- Two are needed per grapple, 300 a year: one on the outside of each outer plate of a jaw, where the jaw's pivot pin passes through.
- Datum: the plate's outer face and the pin's axis. The plate is 15 mm thick with a 35 mm bore, and its nearest edge is 44 mm from the axis.
- The pin measures 34.92 mm and doesn't turn in the jaw. At the nut's side its thread relief reaches 5 mm into the boss, and the pin doesn't bear there. It brings up to 46 kN to one side.
- A pin head of 50 mm rests on the outer end at one side, and a 44 mm nut at the other.
- At the head's side a 12 mm locking plate lies on the jaw plate. The underside of the head must be level with its top.
- Works in mud, with knocks from stones.

On the plate alone the pin would press with 46,000 / (15 × 35) = 88 MPa. The locking plate sets the boss's length at 12 mm, and that makes plate and boss 27 mm together. At the nut's side the pin's relief takes 5 mm of this and the chamfer at the boss's foot 1 mm. The 21 mm that are left bring the pressure down to 46,000 / (21 × 35) = 63 MPa.

I turn it from S355 hollow bar, which welds without trouble. At 60 mm across it leaves 14 mm of plate for the weld at the nearest edge. The outer rim has a 4 mm bevel, so that stones glance off, and the end face is still 52 mm wide under the 50 mm head. The 35 mm bore is reamed together with the jaw plates after welding, since the heat would shift a finished hole. Its mouths have 1 mm chamfers to lead the pin in.

The part in CadQuery (millimetres):

```python
"""Pivot boss."""

import cadquery as cq

EDGE = 1
PIN_BORE = 35
BOSS_D, PIVOT_BOSS_L, PIVOT_BOSS_TAPER = 60, 12, 4

result = (
    cq.Workplane("XY")
    .circle(BOSS_D / 2)
    .extrude(PIVOT_BOSS_L)
    .faces(">Z")
    .edges()
    .chamfer(PIVOT_BOSS_TAPER)
    .faces("<Z")
    .edges()
    .chamfer(EDGE)
    .faces(">Z")
    .workplane()
    .hole(PIN_BORE)
    .edges("%CIRCLE")
    .edges(cq.selectors.RadiusNthSelector(0))
    .chamfer(EDGE)
)
```
